A patrol robot needs a glowing window for its left front lamp, 100 a year. It fits a round-ended opening, 66 × 17 mm, in a 3 mm plastic wall that leans inward by 3°. Seen from above, the wall's outside is a bow of about 590 mm radius that turns into a 113 mm corner 78 mm from the robot's centreline. The opening's middle is 74 mm from that line and faces 11° outward.

Behind it stands a lamp board, 54 × 27 mm, with its face 16 mm behind a flat plane through the opening's middle, about 2 mm inside the wall's outer face. This part must carry the board, by two 2.2 mm tapping screws at diagonal corners, 46 mm apart along and 21 mm up, the upper one farther from the centreline. Slush and rain hit the outside.

The outside follows a leaning surface with two radii, and a hundred a year would not pay for a mould, so I print it in natural PA12. White nylon spreads the light of separate LEDs, provided the front is thin: 2.5 mm here.

The plug is 65.4 × 16.4 mm, which leaves 0.3 mm all round in the opening, and stands 1.5 mm proud of the wall. Behind the wall it widens to a 72 × 27 mm collar. That overlaps the opening by 3 mm at the ends and 5 mm above and below, enough to bond it against water, and its face follows the wall with 0.1 mm for the adhesive.

The collar runs back to the board's plane, so the board screws straight onto it. Two 1.7 mm pilot holes, 7 mm deep, stand in the solid beside the 58 × 13 mm light chamber.

The model, in FreeCAD:

```python
"""Left head lens, drawn where it stands on the robot: x = y = 0 is the middle of the body, z = 0 the floor; ahead is -x, left is -y."""

import math
import FreeCAD as App
import Part
from FreeCAD import Vector

SKIN = 3  # wall of the formed covers
DECK_TOP = 195
BODY_L = 530
BODY_W = 370
BODY_CORNER = 122
BODY_END_R = 600
PLINTH_INSET, PLINTH_H, PLINTH_DRAFT, PLINTH_PLAY = 7, 51, 3, 0.1
LAMP_Z, LAMP_BOARD, LAMP_HOLES = 225, (54, 27), (46, 21)
HEAD_LAMP = dict(at=(-250, 74), facing=169, length=66, height=17, depth=16)
UP = Vector(0, 0, 1)


def rod(d, z0, z1, x=0, y=0):
    return Part.makeCylinder(d / 2, z1 - z0, Vector(x, y, z0))


def rods(d, z0, z1, spots):
    return [rod(d, z0, z1, *spot) for spot in spots]


def plinth_form(wall=0):
    """The front left of the plinth: half the bowed end and the round corner, both drafted."""
    y = BODY_W / 2 - BODY_CORNER
    bow = Vector(math.sqrt((BODY_END_R - BODY_CORNER) ** 2 - y ** 2), y, 0)
    bow_angle = math.degrees(math.atan2(bow.y, bow.x))
    end_centre = Vector(BODY_END_R - BODY_L / 2, 0, DECK_TOP + PLINTH_PLAY)
    corner_centre = end_centre - bow
    inset = PLINTH_INSET + wall
    height = PLINTH_H - wall
    draft = height * math.tan(math.radians(PLINTH_DRAFT))

    r = BODY_END_R - inset
    end = Part.makeCone(r, r - draft, height, end_centre, UP, bow_angle)
    end = end.rotated(end_centre, UP, 180)
    r = BODY_CORNER - inset
    corner = Part.makeCone(r, r - draft, height, corner_centre, UP, 90 - bow_angle)
    corner = corner.rotated(corner_centre, UP, 180 + bow_angle)
    return end.fuse(corner).removeSplitter()


def lamp_plane(lamp, side, offset=0):
    turn = math.radians(lamp["facing"])
    out = Vector(math.cos(turn), side * math.sin(turn), 0)
    origin = Vector(lamp["at"][0], side * lamp["at"][1], LAMP_Z) + out * offset
    return App.Placement(origin, App.Rotation(Vector(-out.y, out.x, 0), UP, out, "ZXY"))


def lamp_screws():
    return [(k * LAMP_HOLES[0] / 2, k * LAMP_HOLES[1] / 2) for k in (-1, 1)]


def rounded_block(length, height, depth, corner):
    block = Part.makeBox(length, height, depth, Vector(-length / 2, -height / 2, 0))
    return block.makeFillet(corner, [e for e in block.Edges if e.BoundBox.ZLength > depth / 2])


def slot_block(length, height, depth):
    r = height / 2
    x = length / 2 - r
    outline = Part.Wire([
        Part.LineSegment(Vector(-x, -r, 0), Vector(x, -r, 0)).toShape(),
        Part.Arc(Vector(x, -r, 0), Vector(x + r, 0, 0), Vector(x, r, 0)).toShape(),
        Part.LineSegment(Vector(x, r, 0), Vector(-x, r, 0)).toShape(),
        Part.Arc(Vector(-x, r, 0), Vector(-x - r, 0, 0), Vector(-x, -r, 0)).toShape(),
    ])
    return Part.Face(outline).extrude(Vector(0, 0, depth))


lamp = HEAD_LAMP
side = -1

back = lamp_plane(lamp, side, -lamp["depth"])


def plug(length, height, wall, corner=None):
    depth = 2 * lamp["depth"]
    piece = rounded_block(length, height, depth, corner) if corner else slot_block(length, height, depth)
    return piece.transformed(back.toMatrix()).common(plinth_form(wall))


lens = plug(lamp["length"] + 6, LAMP_BOARD[1], SKIN + 0.1, corner=2)
lens = lens.fuse(plug(lamp["length"] - 0.6, lamp["height"] - 0.6, -1.5)).removeSplitter()
lens = lens.cut(plug(lamp["length"] - 8, lamp["height"] - 4, 1))
for pilot in rods(1.7, 0, 7, lamp_screws()):
    lens = lens.cut(pilot.transformed(back.toMatrix()))

result = lens.removeSplitter()
Part.show(result)
```
